This part joins a linear actuator's motor, thrust bearings and frame to a robot, and passes up to 1,740 N either way. 24 a year, indoors.

Datum: front face and screw axis; seen from behind, angles run from the right-hand horizontal toward up.
- Steel bearing cup: 28.46 mm body, 14 mm long, entering from behind; 41 mm flange behind it. Four M2.5 screws on a 36 mm circle, first at 25°, reach forward to 9.5 mm.
- A 41.8 mm clamp ring follows the flange.
- Two 9.525 mm carbon tubes, 21 mm above and below the axis, end 12.5 mm deep. They stay for good and together carry up to 1,740 N.
- Motor can: 58 mm outside, 46 mm bore, front face at 19 mm. Four M2.5 threads on a 52 mm circle at 45°; 2 mm dowel at radius 25.5 mm, 150°, 3 mm proud.
- Robot: shoulder screws, 6 f9 with M4 thread, at 135° and -45°, 4.5 mm behind the front face.
- Section limit: 70 x 70 mm.

Everything here depends on bores that share one axis direction, so the part is milled from 6061 aluminium, with cup bore and tube sockets cut in one set-up.

The body is 14 mm thick, the length of the cup's body. Each tube socket is 9.7 mm for glue, with a 2 mm land of 9.55 mm at each end to centre the tube. That leaves 8.5 mm of bond: 1,740 N over two tubes is 3.4 MPa. The wall between socket and cup bore is 1.9 mm.

Each robot screw gets a 6 mm socket, so its shoulder takes the thrust and the M4 thread doesn't. In line with the thrust the socket is 2.5 mm deep: 870 N / (6 x 2.5) = 58 MPa of direct pressure, before bending.

Behind the body, a 58 mm rim 5 mm thick carries the can, centred on a 45.96 mm spigot. Four scallops in the flanks let a key reach the motor screws from the front.

The model, in CadQuery:

```python
"""Motor mount. Z = 0 is the front face; Z runs toward the motor, X across and Y up."""

from math import cos, radians, sin
import cadquery as cq

GUIDE_R = 21
TUBE_LENGTH = 185
CLAMP_BORE, SOCKET_D = 9.55, 9.7  # a close bore for the lands; a glue gap, 3.4 MPa at 1,740 N
PILOT_LAND = 2  # a close land at each end of a guide's socket centres it, with the glue between them
SENSOR_SIDE, FAR_SIDE = 135, -45
GUIDES = [(0, GUIDE_R), (0, -GUIDE_R)]
LEAD_IN = 0.3
CLEARANCE = {2: 2.4, 2.5: 2.9, 3: 3.4}
MEDIUM = 2.5
PIVOT = 4
END_X = -172.5
MOUNT_FLANK, MOUNT_CORNER, MOUNT_T = 24.2, 10.5, 14
MOTOR_D = 58
RIM_T = 5
MOTOR_SCREW_R, SCALLOP_D, MOTOR_SPOT, MOTOR_SPOT_DEPTH = 26, 6, 5, 2.6
MOUNT_PIVOT_X, PIVOT_SOCKET_D = 4.5, 6
PIVOT_SEAT = 20.5  # from the screw's line to the socket's floor
CUP_D, CUP_SCREW_R, CUP_SCREW_ANGLE = 28.5, 18, 25
SPIGOT, RECESS_D = 2, 42
GUIDE_SOCKET = END_X + TUBE_LENGTH
FIT = 0.04  # play of a spigot in its bore
STATOR_D = 46
CAN_X = MOUNT_T + RIM_T
KEY_ANGLE = -30
DOWEL_PROUD = 3
DOWEL_HOLE = 2.1
DOWEL_R = 25.5


def polar(r, angle):
    return r * cos(radians(angle)), r * sin(radians(angle))


def circle_of(r, start):
    """Four places, a quarter turn apart."""
    return [polar(r, start + 90 * k) for k in range(4)]


def flank_at(distance, angle, z=0):
    """A face that looks outward at this angle; its X runs along the screw."""
    return cq.Plane(origin=(*polar(distance, angle), z), xDir=(0, 0, 1), normal=(*polar(1, angle), 0))


def hole(points, z, d, depth):
    """Cutters from height z: upward, or downward if the depth is negative."""
    return cq.Workplane("XY", origin=(0, 0, z)).pushPoints(points).circle(d / 2).extrude(depth)


def bore(points, z, d, depth):
    """Cutters for holes with a lead-in at height z."""
    way = cq.Vector(0, 0, 1 if depth > 0 else -1)
    cone = cq.Solid.makeCone(d / 2 + LEAD_IN, d / 2, LEAD_IN, cq.Vector(0, 0, 0), way)
    lead_ins = cq.Workplane("XY", origin=(0, 0, z)).pushPoints(points).eachpoint(lambda loc: cone.moved(loc))
    return hole(points, z, d, depth).union(lead_ins)


DOWEL = polar(DOWEL_R, KEY_ANGLE + 180)

# Four slanted flanks, joined by round lobes
mount = (
    cq.Workplane("XY")
    .transformed(rotate=(0, 0, 45))
    .rect(2 * MOUNT_FLANK, 2 * MOUNT_FLANK)
    .extrude(MOUNT_T)
    .edges("|Z")
    .fillet(MOUNT_CORNER)
    .cut(hole(circle_of(MOTOR_SCREW_R, 45), 0, SCALLOP_D, MOUNT_T))
)

# Round rim, and the spigot that centres the can
spigot, top = STATOR_D - FIT, CAN_X + SPIGOT
section = [
    (RECESS_D, MOUNT_T), (MOTOR_D, MOUNT_T), (MOTOR_D, CAN_X), (spigot, CAN_X), (spigot, top - LEAD_IN),
    (spigot - 2 * LEAD_IN, top), (RECESS_D + 2 * LEAD_IN, top), (RECESS_D, top - LEAD_IN),
]
rim = (
    cq.Workplane("XZ")
    .polyline([(d / 2, z) for d, z in section])
    .close()
    .revolve(360, (0, 0, 0), (0, 1, 0))
)

mount = (
    mount.union(rim)
    .cut(bore([(0, 0)], MOUNT_T, CUP_D, -MOUNT_T))
    .cut(bore(GUIDES, 0, CLAMP_BORE, GUIDE_SOCKET))
    .cut(hole(GUIDES, PILOT_LAND, SOCKET_D, GUIDE_SOCKET - 2 * PILOT_LAND))
    .cut(hole(circle_of(CUP_SCREW_R, CUP_SCREW_ANGLE), 0, MEDIUM, MOUNT_T))
    .cut(hole(circle_of(MOTOR_SCREW_R, 45), MOUNT_T, MOTOR_SPOT, MOTOR_SPOT_DEPTH))
    .cut(hole(circle_of(MOTOR_SCREW_R, 45), MOUNT_T, CLEARANCE[MEDIUM], RIM_T))
)

# Sockets and threads for the host's pivots, in two of the scallops
for side in (SENSOR_SIDE, FAR_SIDE):
    flank = flank_at(MOUNT_FLANK, side, MOUNT_PIVOT_X)
    mount = (
        mount.cut(cq.Workplane(flank).circle(PIVOT_SOCKET_D / 2).extrude(PIVOT_SEAT - MOUNT_FLANK))
        .cut(cq.Workplane(flank).circle(PIVOT / 2).extrude(-MOUNT_FLANK))
    )

mount = mount.cut(hole([DOWEL], CAN_X, DOWEL_HOLE, -(DOWEL_PROUD + 0.5)))

result = mount
```
